The rear end of a small air cylinder needs a removable closure, which also ends the piston's return stroke. All positions are from the cylinder's rear face.

- The bore is 17 mm down to a step at 4.1, then narrows from 16.5 to 16 mm by 4.8.
- A retaining ring bears on the closure's rear face at 3.0.
- The piston, 15.88 mm across, must stop with its flat rear face at 8.3.
- Air enters through a 1.5 mm drilling centred at 7.5, on a line 5.5 mm off the axis. It must stay open with the piston at its stop.
- Pressure reaches 8.5 bar, and the joint must be airtight.
- 5,000 are needed a year.

The closure must seal, stop the piston and keep the air inlet free. All of that is round, so it is turned from 6061-T6 bar and clear anodised.

A 16.9 mm flange, 1 mm thick, sits between ring and step with 0.1 mm of play. Pressure pushes it back onto the ring with 0.85 × 201 = 171 N. The 15.9 mm spigot carries a groove of 14.4 mm root for a 14 × 1 O-ring. The radial room is 0.8 mm, so the cord is squeezed by 20%, and it seals beyond the bore's lead-in.

The spigot's face ends at 6.7, just behind the inlet. From it an 8 mm boss rises 1.6 mm to meet the piston at 8.3. The inlet's nearest edge lies 4.75 mm off the axis, so the boss, of 4 mm radius, never covers it.

The model, in FreeCAD:

```python
"""Cap. z = 0 is its own rear face, 3.0 mm in from the cylinder's rear face; +Z points to the piston."""

import FreeCAD as App
import Part
from FreeCAD import Vector

LEAD_IN = 0.3
CAP_FLANGE_D, CAP_FLANGE_T, CAP_D, CAP_T = 16.9, 1, 15.9, 3.7
CAP_BOSS_D, CAP_H = 8, 5.3  # the boss stops the piston's return stroke
GASKET_GROOVE = (14.4, 1.7, 1.3)


def groove_profile(outer, groove):
    root, start, width = groove
    return [(outer / 2, start), (root / 2, start), (root / 2, start + width), (outer / 2, start + width)]


profile = [(0, 0), (CAP_FLANGE_D / 2, 0), (CAP_FLANGE_D / 2, CAP_FLANGE_T), (CAP_D / 2, CAP_FLANGE_T),
           *groove_profile(CAP_D, GASKET_GROOVE), (CAP_D / 2, CAP_T - LEAD_IN), (CAP_D / 2 - LEAD_IN, CAP_T),
           (CAP_BOSS_D / 2, CAP_T), (CAP_BOSS_D / 2, CAP_H - LEAD_IN), (CAP_BOSS_D / 2 - LEAD_IN, CAP_H), (0, CAP_H)]
wire = Part.makePolygon([Vector(r, 0, z) for r, z in profile + profile[:1]])
cap = Part.Face(wire).revolve(Vector(0, 0, 0), Vector(0, 0, 1), 360)

result = cap
Part.show(result)
```
